This is the foot of a desk lamp, 3,000 a year, and its weight must keep the lamp standing when a hand raises the head with 6.0 N, 258 mm in front of the centre. The rest of the lamp weighs 0.84 kg and pulls forward with 0.60 N·m; a 38 mm round collar stands on the middle of the top face, and a 1 mm rubber ring sticks underneath, set in 1 mm from the edge. An M6 × 25 countersunk screw (90°, head 13.44 mm) comes up through the centre without standing proud below, into a thread that runs from 6.5 to 19 mm above the top face; the footprint may be 170 mm at most, and this part may weigh 1.5 kg.

Weight low down is the whole job, so this is a plain disc of S235 steel, Ø150 × 9, about 1.25 kg. With the rest of the lamp that makes 20.4 N acting 74 mm inside the ring's edge. The stand then lifts at (20.4 × 0.074 + 0.60) / (0.258 + 0.074), just over 6.3 N, against the 6.0 N needed. At 6 mm thick it would lift at 5.4 N.

The disc is laser cut from 10 mm plate and faced on both sides, which gives the collar a flat seat. The Ø14 countersink takes the screw's head in, 0.3 mm clear of the underside, and the hole is 6.6 mm. At this thickness the screw engages nearly 10 mm of thread. The outer edges have 0.5 mm chamfers, and the disc is powder coated.

The part in OpenSCAD (millimetres):

```openscad
// Base.

$fn = 360;

EDGE = 0.5; // chamfer of outer edges
BASE_D = 150;
BASE_T = 9;
STEM_CLEAR = 6.6;
BASE_SINK = 14; // for the base screw

eps = 0.01;

// disc with both rims chamfered
module disc(d, t, edge) {
    r = d / 2;
    rotate_extrude()
        polygon([
            [0, 0],
            [r - edge, 0],
            [r, edge],
            [r, t - edge],
            [r - edge, t],
            [0, t]
        ]);
}

// through hole with a 90 degree countersink at z = 0
module csk_hole(d, sink, t) {
    translate([0, 0, -eps]) {
        cylinder(d = d, h = t + 2 * eps);
        cylinder(r1 = sink / 2 + eps, r2 = 0, h = sink / 2 + eps);
    }
}

module base() {
    difference() {
        disc(BASE_D, BASE_T, EDGE);
        csk_hole(STEM_CLEAR, BASE_SINK, BASE_T);
    }
}

base();
```
